Design a shelf for three electrical units inside a welded aluminium hull, under a service lid. It joins the hull's left side wall and nothing else. Take u from the wall's inner face and v from the nose plate's inner face.

- Main fuse, 26 × 64 mm, centred at u 57, v 50; holes at v 24 and 76.
- Branch fuses, 24 × 64 mm, centred at u 30, v 50; holes at v 24 and 76.
- Battery connector, 37 × 48 mm, centred at u 51, v 128; holes at v 120, u 41.5 and 60.5.

All unit holes are 4.5 mm, and the long sides lie along v. The units sit 99 mm above the hull's underside and weigh 120 g together. A fitter may lean on the free edge with 100 N. Only the top can be reached once the hull is closed. Quantity: 20 a year.

With no access from below, nuts are out, so the shelf itself carries six M4 threads. In 3 mm sheet that gives about four turns, enough for units this light.

It is a flat plate of 5052-H32, 71 mm deep and 121 mm long, laser cut, tapped and welded to the wall along its whole length. A 100 N push on the free edge bends the weld line with 100 × 71 / (121 × 3² / 6) = 39 MPa, which the softened metal beside a weld still bears. A folded flange is therefore not needed.

The plate runs from v 17 to v 138. It carries both fuse holders over their full length, while the connector overhangs the end by 14 mm, well past its screws. The two free corners are rounded to 4 mm. The threads are masked when the hull is coated.

CAD program (CadQuery, mm):

```python
"""Fuse shelf. The side wall's inner face lies at x = 123 and the nose plate's at y = -497, so u = 123 - x and v = y + 497; z = 0 is the shelf's underside."""

import cadquery as cq

SHEET = 3  # hull sheet
BOX_X = 126
SHELF_X = 52
SHELF_Y = (-480, -359)
SHELF_UNITS = {  # place, size, screws
    "Fuse": ((66, -447), (26, 64, 24), [(0, -26), (0, 26)]),
    "Branch fuses": ((93, -447), (24, 64, 24), [(0, -26), (0, 26)]),
    "Isolator socket": ((72, -369), (37, 48, 16), [(-9.5, -8), (9.5, -8)]),
}


def holes(spots, d):
    return cq.Workplane("XY").pushPoints(spots).circle(d / 2).extrude(SHEET)


shelf = (
    cq.Workplane("XY", origin=(SHELF_X, SHELF_Y[0], 0))
    .box(BOX_X - SHEET - SHELF_X, SHELF_Y[1] - SHELF_Y[0], SHEET, centered=False)
    .edges("|Z and <X")
    .fillet(4)
    .cut(holes([(x + a, y + b) for (x, y), _, screws in SHELF_UNITS.values() for a, b in screws], 4))
)

result = shelf
```
